Needed: 10,000 a year of the piece that holds a steering servo's motor, sensor and board, and the lower ends of its gears. Datum: middle of the servo's underside, z up, mm.
- Joints: cover z 2.5, top case z 23.2, both 40 x 20; top case room 37.4 x 17.4, corners cut by 5. The cover's lip, 37.34 x 17.34 with like corners, rises 0.8 into this piece. M2 screws pass at (±17.6, ±7.6).
- x 8.8: motor 15 x 15.6 from below, face z 20.2, pilot 3.99, M1.6 at y ±5, pinion 3.5 up to z 24.7. Over it a bush 4.02 x 1.6, seat z 27, inside the 7 mm hollow of a gear whose rim is 12.5 wide from z 25 up.
- x 0.4: another such bush, seat z 23.2; gear 14.5 wide at z 23.5 to 24.5, slid in sideways, meets the pinion.
- x -10: bearing bore 6, z 25 to 27.5, 310 N; sensor 10 wide below z 20.2, pilot 3.95, M1.6 at y ±6.8, shaft rising through.
- Board top z 7.7, M1.6 at (1.5, ±6.6); opening for the lead's grommet 5.6 x 3.6 at -x.
- Motor heat: 35 W for 2 s, then 4 W.

Motor heat and exact gear centres both point to aluminium: 6061-T6, milled from below for the rooms and the motor's bore, then from above for the deck with all its seats in one clamping.

A 3 mm deck divides the piece. Over the motor rises a 6.6 mm bridge, with a window on one side through which the gear meets the pinion. The bridge overhangs this window by 2.3 mm, so a T-slot cutter at most 1.8 mm thick mills it, in the same clamping from above. One 4 mm hole runs through deck and bridge. It centres the motor's pilot below and the bush above, and lets the pinion pass.

The bearing sits on a hollow 5.99 mm post, through which the sensor's shaft rises. At the post's foot, 7 mm across with one flat side, 310 N x 2.25 mm / 27.6 mm³ gives 25 MPa.

The motor's bore is 15.15, a gap thin enough for heat paste. Beside it, a ledge carries the board. Two spigots locate the top case; the one at the motor end is 3.8 tall, so that it turns that case true early. The deck between them is left open at the sides for the gear.

The model, in CadQuery:

```python
"""Middle case."""

import math
import cadquery as cq

CASE_L, CASE_W, CASE_H = 40, 20, 37.5
CORNER_R = 2
COVER_H = 2.5  # joint of bottom cover and middle case
DECK_Z = 23.2  # joint of middle case and top case, level with the gear deck
LEAD_IN = 0.3
SCREW_X, SCREW_Y = 17.6, 7.6
SCREW_CLEAR_D = 2.2
ROOM_L, ROOM_W, ROOM_CORNER, ROOM_R = 37.4, 17.4, 5, 3.5
LIP_H = 0.8
LIP_PLAY = 0.03
MESH_1 = dict(pinion=9, wheel=47, module=0.3, shift=0.35, backlash=0.06)  # module 0.3 is the finest hob
MESH_4 = dict(pinion=11, wheel=41, module=0.4, shift=0.4, backlash=0.02)  # the output gear and the pinion that drives it
OUTPUT_X = -10
CENTRE_X = OUTPUT_X + (MESH_4["pinion"] + MESH_4["wheel"]) * MESH_4["module"] / 2
MOTOR_X = CENTRE_X + (MESH_1["pinion"] + MESH_1["wheel"]) * MESH_1["module"] / 2  # the second gear stands over the motor
BUSH_SEAT_D = 4
BUSH_L = 1.6
BUSH_FLANGE_T = 0.3
REAM_STOCK, REAM_ROOM = 0.2, 0.5  # a blind seat is drilled this much smaller and deeper
BUSH_SEAT_L = BUSH_L + 0.2  # the reamer's lead lies beyond the bush
WHEEL_1_W = 1
WHEEL_GAP = 0.5  # between gears that pass over each other; 0.3 is left when the lower one floats up
GEAR_1_Z = DECK_Z + BUSH_FLANGE_T
GEAR_2_Z = GEAR_1_Z + WHEEL_1_W + WHEEL_GAP
DECK_T = 3
BRIDGE_D, BRIDGE_H = 6.6, 3.8  # one reamed hole through it takes the bush above and the motor's pilot below
WINDOW_X, WINDOW_H = 7.8, GEAR_2_Z - DECK_Z  # the window through which gear 1 meets the motor pinion
CHANNEL_X0, CHANNEL_X1, CHANNEL_R = -7, 15.4, 0.5
POST_D, POST_BORE_D = 7, 4
BRIDGE_Z = DECK_Z + BRIDGE_H
UNDER_DECK_Z = DECK_Z - DECK_T
BEARING_W = 2.5
JOURNAL_D = 5.99  # g6 on the post: the bearing comes off by hand
OUTPUT_Z = GEAR_2_Z  # the post's shoulder, on which the bearing's inner ring stands
MOTOR_BORE_D = 15.15
MOTOR_SCREW_Y = 5
POT_SCREW_Y = 6.8
SMALL_SCREW_D = 1.6
SMALL_CLEAR_D = 1.8
SMALL_DRILL_D = 1.25
BOARD_Z = 6.7
BOARD_T = 1
BOARD_SCREW_X, BOARD_SCREW_Y, BOARD_THREAD_L, BOARD_DRILL_L = 1.5, 6.6, 4.8, 6
LEDGE_W, WEB_X = 0.8, -0.3
LEDGE_Z = BOARD_Z + BOARD_T
NOTCH_W, NOTCH_H = 5.6, 3.6
SCREW_PLACES = [(sx * SCREW_X, sy * SCREW_Y) for sx, sy in ((1, 1), (-1, 1), (-1, -1), (1, -1))]
MOTOR_SCREW_PLACES = [(MOTOR_X, s * MOTOR_SCREW_Y) for s in (1, -1)]
POT_SCREW_PLACES = [(OUTPUT_X, s * POT_SCREW_Y) for s in (1, -1)]
BOARD_SCREW_PLACES = [(BOARD_SCREW_X, s * BOARD_SCREW_Y) for s in (1, -1)]


def level(z, x=0):
    return cq.Workplane("XY", origin=(x, 0, z))


def lead_in(d, way, x, z):
    """The chamfer at the mouth of a bore that runs up (way 1) or down (-1) from z."""
    return cq.Solid.makeCone(d / 2 + LEAD_IN, d / 2, LEAD_IN, cq.Vector(x, 0, z), cq.Vector(0, 0, way))


def room_outline(inset=0):
    """The room in plan: its corners are cut off to leave metal round the case screws."""
    return (
        cq.Sketch()
        .rect(ROOM_L - 2 * inset, ROOM_W - 2 * inset)
        .vertices()
        .chamfer(ROOM_CORNER - inset * (2 - math.sqrt(2)))
        .reset()
        .vertices()
        .fillet(ROOM_R - inset)
        .reset()
    )


def well_outline():
    """The well for the potentiometer and the board's tall parts, drawn from LEDGE_W."""
    return (
        room_outline()
        .push([(WEB_X - LEDGE_W + CASE_L / 2, 0)])
        .rect(CASE_L, CASE_W, mode="s")
        .reset()
        .vertices(">X")
        .fillet(ROOM_R)
        .reset()
    )


def spigot_outline(x, way):
    """The end of the deck that stands up into the top case, from x towards +x (way 1) or -x (-1)."""
    return (
        room_outline(LIP_PLAY)
        .push([(x - way * CASE_L / 2, 0)])
        .rect(CASE_L, CASE_W, mode="s")
        .reset()
        .vertices("<X" if way > 0 else ">X")
        .fillet(CHANNEL_R)
        .reset()
    )


case = level(COVER_H).rect(CASE_L, CASE_W).extrude(DECK_Z - COVER_H).edges("|Z").fillet(CORNER_R)

# The tall spigot clocks the top case before the pins reach their bushes
motor_end = (
    level(DECK_Z)
    .placeSketch(spigot_outline(CHANNEL_X1, 1))
    .extrude(BRIDGE_H)
    .faces(">Z")
    .edges()
    .chamfer(LEAD_IN)
)
case = case.union(motor_end)

# The low spigot, the post for the lower bearing and the bridge for the second gear
post_end = level(DECK_Z).placeSketch(spigot_outline(CHANNEL_X0, -1)).extrude(LIP_H)
post = (
    level(DECK_Z + LIP_H, OUTPUT_X)
    .circle(POST_D / 2)
    .extrude(OUTPUT_Z - DECK_Z - LIP_H)
    .cut(level(DECK_Z, CHANNEL_X0).box(POST_D, 2 * POST_D, CASE_H, centered=(False, True, False)))
)
journal = level(OUTPUT_Z, OUTPUT_X).circle(JOURNAL_D / 2).extrude(BEARING_W).faces(">Z").edges().chamfer(LEAD_IN)
bridge = level(DECK_Z, MOTOR_X).circle(BRIDGE_D / 2).extrude(BRIDGE_H)
window = level(DECK_Z, WINDOW_X - BRIDGE_D / 2).box(
    BRIDGE_D / 2, BRIDGE_D, WINDOW_H, centered=(False, True, False)
)
case = case.union(post_end).union(post).union(journal).union(bridge).cut(window)

# From below: the room for board and wires, the well, the motor's bore and the grommet's notch
case = case.cut(level(COVER_H).placeSketch(room_outline()).extrude(LEDGE_Z - COVER_H))
room_edges = case.faces("<Z").val().innerWires()[0].Edges()
case = case.newObject(room_edges).chamfer(LEAD_IN)
case = (
    case.cut(level(LEDGE_Z, LEDGE_W).placeSketch(well_outline()).extrude(UNDER_DECK_Z - LEDGE_Z))
    .cut(level(LEDGE_Z, MOTOR_X).circle(MOTOR_BORE_D / 2).extrude(UNDER_DECK_Z - LEDGE_Z))
    .cut(lead_in(MOTOR_BORE_D, 1, MOTOR_X, LEDGE_Z))
    .cut(
        level(COVER_H, -CASE_L / 2).box(
            CASE_L - ROOM_L + 2 * LEAD_IN, NOTCH_W, NOTCH_H, centered=(True, True, False)
        )
    )
)

# Seats and holes
case = (
    case.cut(level(DECK_Z, CENTRE_X).circle(BUSH_SEAT_D / 2).extrude(-BUSH_SEAT_L))
    .cut(level(DECK_Z, CENTRE_X).circle((BUSH_SEAT_D - REAM_STOCK) / 2).extrude(-(BUSH_SEAT_L + REAM_ROOM)))
    .cut(lead_in(BUSH_SEAT_D, -1, CENTRE_X, DECK_Z))
    .cut(lead_in(BUSH_SEAT_D, -1, MOTOR_X, BRIDGE_Z))
)
for x, bore in ((OUTPUT_X, POST_BORE_D), (MOTOR_X, BUSH_SEAT_D)):
    case = case.cut(level(UNDER_DECK_Z, x).circle(bore / 2).extrude(CASE_H))
    case = case.cut(lead_in(bore, 1, x, UNDER_DECK_Z))
for d, depth in ((SMALL_SCREW_D, BOARD_THREAD_L), (SMALL_DRILL_D, BOARD_DRILL_L)):
    case = case.cut(level(LEDGE_Z).pushPoints(BOARD_SCREW_PLACES).circle(d / 2).extrude(depth))
for places, d in (
    (SCREW_PLACES, SCREW_CLEAR_D),
    (MOTOR_SCREW_PLACES, SMALL_CLEAR_D),
    (POT_SCREW_PLACES, SMALL_SCREW_D),
):
    case = case.cut(level(COVER_H).pushPoints(places).circle(d / 2).extrude(CASE_H))

result = case
```
